The fixed part of a quadcopter's outrunner motor: it stands on the arm and carries the windings and the rotor's bearings. Heights in mm from the arm's top face.

- Four M3 screws on a 19 circle come up through the arm and reach 3 above it.
- Stator: bore 13, from 6.2 to 18.2. Below it the winding's links leave 15.1 free across, and the coils hang down to 4.3.
- Two bearings, 4 × 11 × 4: the lower from 3.5 to 7.5, the upper from 15 to 19.
- The shaft's end screw is fitted from below.
- Load: 22 N of thrust, which pulls the shaft upward and acts on the lower bearing; 0.41 N m of torque.
- 80,000 a year.

Both bearings and the stator must share one axis, so this is a turned part in 6061-T6, with the foot's outline milled.

A tube 12.97 mm across carries the stator, which is bonded on and stands on a 14.5 mm collar at 6.2 mm. The bearings press in from opposite ends, into seats of 10.99 mm, against a 9.4 mm bore left between them. Thrust pulls the lower bearing up against that shoulder, so the load goes into solid metal and not into the press fit. The tube's wall at the seats is 1 mm.

The lower seat runs open to the bottom face, which leaves room for the shaft's end screw.

The foot is 3.5 mm thick and stays under the coils. It needs metal only at the screws, so it is cut to four lobes, each 6 mm wide. Their M3 threads take the full 3 mm that the screws offer.

The model, in build123d:

```python
"""Motor base."""

import math
from build123d import *

CORNERS = [(-1, -1), (1, -1), (1, 1), (-1, 1)]  # signs of x and y for the four screws
BOLT_CIRCLE = 19
BOLT = BOLT_CIRCLE / 2 * math.sqrt(0.5)
BASE_T, BASE_WAIST, LOBE_R, TUBE_D, TUBE_TOP, COLLAR_D = 3.5, 8.5, 3, 12.97, 19, 14.5
BEARING_W = 4
SEAT_D = 10.99
SHOULDER_D = 9.4
BEARING_Z = [3.5, TUBE_TOP - BEARING_W]
STATOR_Z = 6.2
LEAD_IN = 0.3
UP = (Align.CENTER, Align.CENTER, Align.MIN)


def outline(corners):
    """A face inside corners (x, y) or (x, y, radius)."""
    points, runs = [Vector(c[0], c[1]) for c in corners], []
    for k, (corner, p) in enumerate(zip(corners, points)):
        a, b = (points[k - 1] - p).normalized(), (points[(k + 1) % len(points)] - p).normalized()
        half = math.acos(max(-1, min(1, a.dot(b)))) / 2
        r = corner[2] if len(corner) > 2 else 0
        if half > math.pi / 2 - 1e-6:
            continue
        reach = r / math.tan(half)
        runs.append((p + a * reach, p + (a + b).normalized() * (r / math.sin(half) - r), p + b * reach))
    edges = []
    for (start, middle, end), following in zip(runs, runs[1:] + runs[:1]):
        if (end - start).length > 1e-6:
            edges.append(Edge.make_three_point_arc(start, middle, end))
        edges.append(Edge.make_line(end, following[0]))
    face = Face(Wire(edges))
    return face if face.normal_at().Z > 0 else -face


def four(point):
    return [(sx * point[0], sy * point[1]) for sx, sy in CORNERS]


def turned(profile):
    """A solid of revolution about z from corners (radius, z)."""
    return Solid.revolve(Plane.XZ * outline(profile), 360, Axis.Z)


MOTOR_BOLTS = four((BOLT, BOLT))


def base_face():
    """Four lobes for M3 screws on a 19 mm circle."""
    reach = BOLT_CIRCLE / 2 + LOBE_R
    lobe = [(BASE_WAIST, -LOBE_R, 2.5), (reach, -LOBE_R, 2.4), (reach, LOBE_R, 2.4), (BASE_WAIST, LOBE_R, 2.5)]
    return outline([(*tuple(Vector(x, y).rotate(Axis.Z, 45 + 90 * n))[:2], r) for n in range(4) for x, y, r in lobe])


r, seat, step = TUBE_D / 2, SEAT_D / 2, SHOULDER_D / 2
with BuildPart() as base:
    extrude(base_face(), BASE_T)
    add(turned([(0, BASE_T), (COLLAR_D / 2, BASE_T), (COLLAR_D / 2, STATOR_Z), (r, STATOR_Z), (r, TUBE_TOP - LEAD_IN), (r - LEAD_IN, TUBE_TOP), (0, TUBE_TOP)]))
    add(turned([(0, 0), (seat + LEAD_IN, 0), (seat, LEAD_IN), (seat, BEARING_Z[0] + BEARING_W), (step, BEARING_Z[0] + BEARING_W), (step, BEARING_Z[1]), (seat, BEARING_Z[1]),
                (seat, TUBE_TOP - LEAD_IN), (seat + LEAD_IN, TUBE_TOP), (0, TUBE_TOP)]), mode=Mode.SUBTRACT)
    with Locations(MOTOR_BOLTS):
        Cylinder(1.5, BASE_T, align=UP, mode=Mode.SUBTRACT)

result = base.part
```
